An operator in welding gloves sets a probe by turning two fine screws, one across and one in height. Each needs a handle, 400 a year in all.

What it fits:
- a plain 5.96 mm shaft that stands 12 mm out of a flat washer 12 mm across;
- a flat on the shaft, 2.5 mm from its axis, from 2 to 12 mm above the washer.

What it must do:
- bear squarely on the washer, since it holds the screw endways against a spring washer on the far side;
- allow settings of 0.1 mm, at 1 mm of travel a turn;
- come off with a hex key, and leave nothing sticking out that catches a glove;
- stand spatter and being knocked.

Fine setting with a thick glove calls for a large rim. At 40 mm diameter, one turn is 126 mm at the rim, so 0.1 mm of travel is 12.6 mm of finger movement. The rim is 10 mm wide and knurled.

Behind it is a 16 mm hub, 14 mm long. It covers the whole 12 mm washer and keeps the fingers clear of what lies behind. The 6 mm bore is reamed 14 mm deep, so the 12 mm shaft never bottoms and the hub's face always reaches the washer.

An M4 thread through the hub, 6 mm from that face, meets the flat. From the flat to the hub's outside is 5.5 mm, so a 5 mm set screw ends 0.5 mm below the surface.

I turn and knurl it from 6061 bar and cross-tap it in a jig. It is light, and can be anodised.

CAD program (build123d, mm):

```python
"""Probe knob."""

from build123d import *

LEAD_IN = 0.5
TRIM_JOURNAL = 6
PROBE_KNOB = (40, 10, 16, 14)
KNOB_BORE_L = 14
KNOB_SCREW_Z = 6
LOW = (Align.CENTER, Align.CENTER, Align.MIN)
HIGH = (Align.CENTER, Align.CENTER, Align.MAX)
PX = (1, 0, 0)
MZ = (0, 0, -1)


def facing(way, *points):
    """Places at the points, each with its z along way: out of a hole's mouth, or toward a screw's head."""
    return [Plane(origin=p, z_dir=way).location for p in points]


def hole(d, depth):
    Cylinder(d / 2, depth, align=HIGH, mode=Mode.SUBTRACT)


def sink(d, bore):
    """A 90 degree countersink."""
    Cone(bore / 2, d / 2, (d - bore) / 2, align=HIGH, mode=Mode.SUBTRACT)


def seat(d, depth):
    """A fitting bore with its lead-in."""
    hole(d, depth)
    sink(d + 2 * LEAD_IN, d)


def blind_seat(d, depth):
    """A reamed hole whose drill goes 1 mm deeper."""
    seat(d, depth)
    hole(round(d - 0.2, 1), depth + 1)


def rounds(part):
    return part.edges().filter_by(GeomType.CIRCLE)


def knob(head_d, head_l, hub_d, hub_l):
    """The head's rim is knurled."""
    with BuildPart() as part:
        with Locations((0, 0, hub_l)):
            Cylinder(head_d / 2, head_l, align=LOW)
        chamfer(rounds(part), 1)
        Cylinder(hub_d / 2, hub_l, align=LOW)
        chamfer(rounds(part).sort_by(Axis.Z)[0], 0.5)
        with Locations(*facing(MZ, (0, 0))):
            blind_seat(TRIM_JOURNAL, KNOB_BORE_L)
        with Locations(*facing(PX, (hub_d / 2, 0, KNOB_SCREW_Z))):
            hole(4, hub_d / 2)
    return part.part


result = knob(*PROBE_KNOB)
```
